Rain and prying hands must be kept out of the left half of an outdoor switchgear cabinet, 1900 mm deep, by a removable roof, 120 a year. From the front left corner of the walls' top edge, 40 mm high rails stand with their outer faces 2.25 mm outside the front, left and rear walls; their M8 threads, 20 mm up, lie at 7, 304, 601, 898 and 1195.5 mm along front and rear and at 350, 950 and 1550 mm along the side, each up to 2 mm out of place, for screws with 17.8 mm flanges. A soft foam strip, 25 mm high and 4 mm thick, is stuck round the rails' outer faces. Lifting plates 10 mm thick and 120 mm long rise through the roof, centred 50 mm from the left and 68 mm from front and rear; a 56 mm gutter is centred at 1265 mm with its floor 2 mm below the walls' top, and the next roof begins at 1274.5 mm.

A shallow pan turned upside down does this: 1263.5 x 1916 mm, laser-cut and folded from 2.75 mm galvanised sheet, with skirts on all four sides. The skirts are 42.75 mm deep, the rail's 40 plus the sheet, so the roof lies on the rails and its skirts reach down to the top of the walls.

Three skirts pass outside the rails with 3 mm of play, because the rails belong to a large weldment. The screw holes are 12 mm for the same reason. With a screw 2 mm off centre, its flange still covers the hole: 8.9 mm of radius against 6 + 2. The foam strip, squeezed from 4 mm to 3, fills the play against rain. As drawn, though, the bend reliefs leave a hole 5.75 mm square in the top of each corner, and at the two outer corners rain falls through it onto the strip and can pass over the rails. The corners must be welded shut before painting. The fourth skirt hangs inside the gutter, 2 mm above its floor, so water from that edge drips where it can drain.

Two slots of 16 x 126 mm let the lifting plates through with 3 mm all round, to be caulked. The lift therefore never loads the roof.

CAD program (FreeCAD, mm):

```python
"""Left roof, as it lies on the cabinet. The origin is the front left corner of its skirts' lower edge: level with the walls' top, 8 mm to the left of their corner and 8 mm in front of it."""

import FreeCAD as App
import Part
from FreeCAD import Vector

SHEET = 2.75  # 12-gauge galvanised
BEND_R = 3
CORNER_GAP = 0.3  # between the flanges of a pan
CAB_D = 1900
POST_W = 58
MID_X = 1265  # centre post
RAIL_H = 40
RAIL_T = 10
ROOF_H, ROOF_OVER, ROOF_GAP = RAIL_H + SHEET, 8, 19
ROOF_PLAY = 3
ROOF_HOLE = 12
RAIL_OUT = ROOF_OVER - SHEET - ROOF_PLAY
ROOF_BOLT_EDGE, ROOF_BOLT_MID = 15, 60  # from a roof's outer and inner end
LEFT_ROOF = MID_X + ROOF_OVER - ROOF_GAP / 2
LEFT_ROOF_BOLTS = [ROOF_BOLT_EDGE + k * (LEFT_ROOF - ROOF_BOLT_EDGE - ROOF_BOLT_MID) / 4 for k in range(5)]
SIDE_ROOF_BOLTS = [CAB_D / 2 + k * 600 for k in (-1, 0, 1)]  # from the cabinet's front
EYE_T = 10
EYE_W = 120
EYE_X = POST_W - SHEET - EYE_T / 2
EYE_Y = RAIL_T - RAIL_OUT + EYE_W / 2


def rounded_box(w, length, h, r):
    """A box with its two lower edges along y rounded."""
    box = Part.makeBox(w, length, h)
    edges = [e for e in box.Edges
             if abs(e.CenterOfMass.z) < 0.01 and abs(e.CenterOfMass.y - length / 2) < 0.01]
    return box.makeFillet(r, edges)


def folded(w, length, depth, t=SHEET, r=BEND_R):
    """A sheet on z = 0, folded up along x = 0 and x = w."""
    inside = rounded_box(w - 2 * t, length, depth - t, r)
    return rounded_box(w, length, depth, r + t).cut(inside.translated(Vector(t, 0, t)))


def pan(w, h, depth, t=SHEET, r=BEND_R):
    """A sheet on z = 0 with its four edges folded up, and relieved corners."""
    zone = t + r
    across = folded(w, h - 2 * zone, depth, t, r).translated(Vector(0, zone, 0))
    turn = App.Placement(Vector(w - zone, 0, 0), App.Rotation(Vector(0, 0, 1), 90))
    along = folded(h, w - 2 * zone, depth, t, r).transformed(turn.toMatrix())
    flanges = []
    for y in (0, h - t):
        flanges.append(Part.makeBox(w, t, depth - zone, Vector(0, y, zone)))
    for x in (0, w - t):
        flanges.append(Part.makeBox(t, h - 2 * (t + CORNER_GAP), depth - zone, Vector(x, t + CORNER_GAP, zone)))
    return across.multiFuse([along] + flanges).removeSplitter()


width = LEFT_ROOF
bolts = LEFT_ROOF_BOLTS

depth = CAB_D + 2 * ROOF_OVER
upside_down = App.Placement(Vector(0, depth, ROOF_H), App.Rotation(Vector(1, 0, 0), 180))
roof = pan(width, depth, ROOF_H).transformed(upside_down.toMatrix())

cuts = []
for x in bolts:
    cuts.append(Part.makeCylinder(ROOF_HOLE / 2, depth, Vector(x, 0, RAIL_H / 2), Vector(0, 1, 0)))
for y in SIDE_ROOF_BOLTS:
    cuts.append(Part.makeCylinder(ROOF_HOLE / 2, SHEET, Vector(0, ROOF_OVER + y, RAIL_H / 2), Vector(1, 0, 0)))
eye_t, eye_w = EYE_T + 2 * ROOF_PLAY, EYE_W + 2 * ROOF_PLAY
for y in (EYE_Y, CAB_D - EYE_Y):
    corner = Vector(ROOF_OVER + EYE_X - eye_t / 2, ROOF_OVER + y - eye_w / 2, ROOF_H - SHEET)
    cuts.append(Part.makeBox(eye_t, eye_w, SHEET, corner))  # caulked round the lifting eyes

result = roof.cut(cuts).removeSplitter()
Part.show(result)
```
